- Joins a carriage's top plate to two guide runners on the axis's flank, and carries tools. Depths are below the load face, distances outward from the top plate's flank.
- Top plate: 180 long, 18 high; M4 threads at x = ±30, ±60 and 4 mm pins, 3 proud, at ±45, all at depth 11.5.
- Runners: mounting faces 13 out, centres x = ±62.5, depth 42.5; M3 holes on a 20 square, 3.5 deep. Steel bodies 32.4 long, 27 high; plastic ends beyond, their outer faces 0.1 further in.
- Tools: M4 at x = 0, ±41.5, ±83, depths 22 and 52.
- The coupling beside it reaches 28 out; stay within that. The bed is at depth 79.
- Each runner may see 1 kN at starts and stops; tools weigh 20 kg, centred 100 out.
- Guide heights vary slightly and mustn't bind. The top plate also runs on a rail inside the axis, which floats 0.45 each way sideways until the carriage has lined it up.
- 400 a year.

If the two runner seats are not level with each other and parallel to the joint face, the guides bind. One solid piece, with the joint face and both runner seats milled in the same set-up, settles it without shims. Height needs little accuracy: the M3 screws have 0.2 mm of play each way in 3.4 mm holes and are tightened after the joint's M4 screws. The same goes for the seats' distance from the joint face: the inner rail floats 0.45 mm each way, and its screws are tightened last.

I use 6061-T6 flat bar, 60 × 25 mm, milled to 180 × 58 × 24 mm, with its top outer edge chamfered 16 mm. The runner seats are 31 mm long and bear within the steel bodies. Beside them the back is relieved 3 mm, leaving an 8 mm web and a 10 mm rib along the lower edge. The rib is flush with the seats and clears the runners' plastic ends by 0.1 mm.

The runner screws sit in counterbores with 5 mm under their heads, so an M3 × 8 enters 3 mm and doesn't bottom. The upper tool holes have 10 mm of thread. Behind the lower ones at ±41.5 and ±83 lie the runners' plastic ends, 11 mm from the plate's outer face. Holes through the 8 mm web would open onto them, and a long screw would press on them. So the rib reaches up behind the lower holes, and they end blind in its 11 mm. They have 7 mm of thread, 1.75 times the screw's diameter, which is enough in 6061-T6. The tap drill goes 9.1 mm deep and its point 1 mm further, which leaves 0.9 mm. Tool screws may enter 7 mm there; a longer one stops in the hole with its head still off the tool, and can't reach the runner.

The part in build123d (millimetres):

```python
"""Side plate. y = 0 lies on the top plate's flank, and outward is -y; z = 0 is the lower edge, 58 below the load face."""

from build123d import *

PITCH = {3: 0.5, 4: 0.7, 5: 0.8}  # metric coarse threads
CORE = {3: 2.5, 4: 3.3, 5: 4.2}  # tap drills
CLEAR = {3: 3.4, 4: 4.5, 5: 5.5}  # clearance drills
COUNTERBORE = {3: 6, 4: 7.5, 5: 9.5}
LEAD_IN, EDGE_BREAK = 0.5, 0.3
REAM_STOCK, REAM_ROOM = 0.2, 0.8  # a reamed hole is drilled so much smaller and deeper
WIDTH = 58
SIDE_SEAT_H, SIDE_RAIL_Z = 1, 36.5
DOWEL_FIT = 0.02  # under size in the piece that keeps the dowel, over size in the other
RUNNER_12 = (27, 13, 3, 32.4, 45.4, 20, 3.5)
SIDE_RUNNER_X = 62.5
LOAD_Z = 79
SLIDER_L = 180
SLIDER_W = 60
CROSS_Z = 67.5  # height of the joint's screws and pins above the bed
PIN_D = 4
PIN_OUT = 3
PLATE_PIN_X = 45
PIN_SOCKET = PIN_OUT + 0.5
PLATE_T, PLATE_H, PLATE_CHAMFER, PLATE_WEB, PLATE_STEP, PLATE_FOOT = 24, 58, 16, 8, 5, 10  # the foot closes the lower tool holes
PLATE_Z, PLATE_STEP_Z, PLATE_WEB_Z = LOAD_Z - PLATE_H, 61.5, 50.5
PLATE_SCREWS_X = (-60, -30, 30, 60)
PLATE_GRIP = 8
PLATE_HOLE_PITCH, PLATE_HOLES_Z, PLATE_HOLE_THREAD = 41.5, (27, 57), 10  # depth
PLATE_LOW_THREAD = 7  # the lower holes stay blind, so that no tool screw reaches the runners' plastic ends
SIDE_SEAT_Y = WIDTH / 2 + SIDE_SEAT_H
PAD_L, PAD_CORNER, PAD_GRIP, PAD_Y = 31, 3.5, 5, SIDE_SEAT_Y + RUNNER_12[1] - SLIDER_W / 2  # seats of the side runners
UNDER = (Align.CENTER, Align.CENTER, Align.MAX)
FRONT = (90, 0, 0)
BACK = (-90, 0, 0)


def bore(d, depth):
    """A hole from each active location, down its z."""
    Cylinder(d / 2, depth, align=UNDER, mode=Mode.SUBTRACT)


def tap_drill_depth(d, depth):
    return depth + 3 * PITCH[d]


def tapped(d, depth):
    """A blind thread, drilled three pitches deeper."""
    bore(d, depth)
    bore(CORE[d], tap_drill_depth(d, depth))


def lead_in(d, size=LEAD_IN):
    Cone(d / 2, d / 2 + size, size, align=UNDER, mode=Mode.SUBTRACT)


def pilot_drill(d):
    return round(d - REAM_STOCK, 1)


def reamed(d, depth):
    """A blind dowel hole with its lead-in."""
    bore(d, depth)
    bore(pilot_drill(d), depth + REAM_ROOM)
    lead_in(d, EDGE_BREAK)


def runner_holes(runner, centre):
    half = runner[5] / 2
    return [(end * centre + dx, dy) for end in (-1, 1) for dx in (-half, half) for dy in (-half, half)]


def plate_holes():
    return [(k * PLATE_HOLE_PITCH, z - PLATE_Z) for z in PLATE_HOLES_Z for k in range(-2, 3)]


step_z, web_z = PLATE_STEP_Z - PLATE_Z, PLATE_WEB_Z - PLATE_Z
with BuildPart() as plate:
    with BuildSketch(Plane.YZ):
        Polygon((-PLATE_T, 0), (-PAD_Y, 0), (-PAD_Y, web_z), (-PLATE_STEP, web_z), (-PLATE_STEP, step_z), (0, step_z), (0, PLATE_H),
                (PLATE_CHAMFER - PLATE_T, PLATE_H), (-PLATE_T, PLATE_H - PLATE_CHAMFER), align=None)
    extrude(amount=SLIDER_L / 2, both=True)
    with BuildSketch(Plane.XZ.offset(PAD_Y)):  # relieved beside the runners' seats, down to a rib along the lower edge
        with Locations((0, (PLATE_FOOT + web_z) / 2)), GridLocations(2 * SIDE_RUNNER_X, 0, 3, 1):
            RectangleRounded(2 * SIDE_RUNNER_X - PAD_L, web_z - PLATE_FOOT, PAD_CORNER)
    extrude(amount=PLATE_T - PLATE_WEB - PAD_Y, mode=Mode.SUBTRACT)
    with Locations(*[Location((x, -PLATE_T, CROSS_Z - PLATE_Z), FRONT) for x in PLATE_SCREWS_X]):
        bore(CLEAR[4], PLATE_T)
        bore(COUNTERBORE[4], PLATE_T - PLATE_GRIP)
    with Locations(*[Location((x, -PLATE_T, SIDE_RAIL_Z + dz - PLATE_Z), FRONT) for x, dz in runner_holes(RUNNER_12, SIDE_RUNNER_X)]):
        bore(CLEAR[3], PLATE_T - PAD_Y)
        bore(COUNTERBORE[3], PLATE_T - PAD_Y - PAD_GRIP)
    for x, z in plate_holes():
        with Locations(Location((x, -PLATE_T, z), FRONT)):
            tapped(4, PLATE_HOLE_THREAD if z > web_z else PLATE_LOW_THREAD)
    with Locations(*[Location((e * PLATE_PIN_X, 0, CROSS_Z - PLATE_Z), BACK) for e in (-1, 1)]):
        reamed(PIN_D + DOWEL_FIT, PIN_SOCKET)

result = plate.part
```
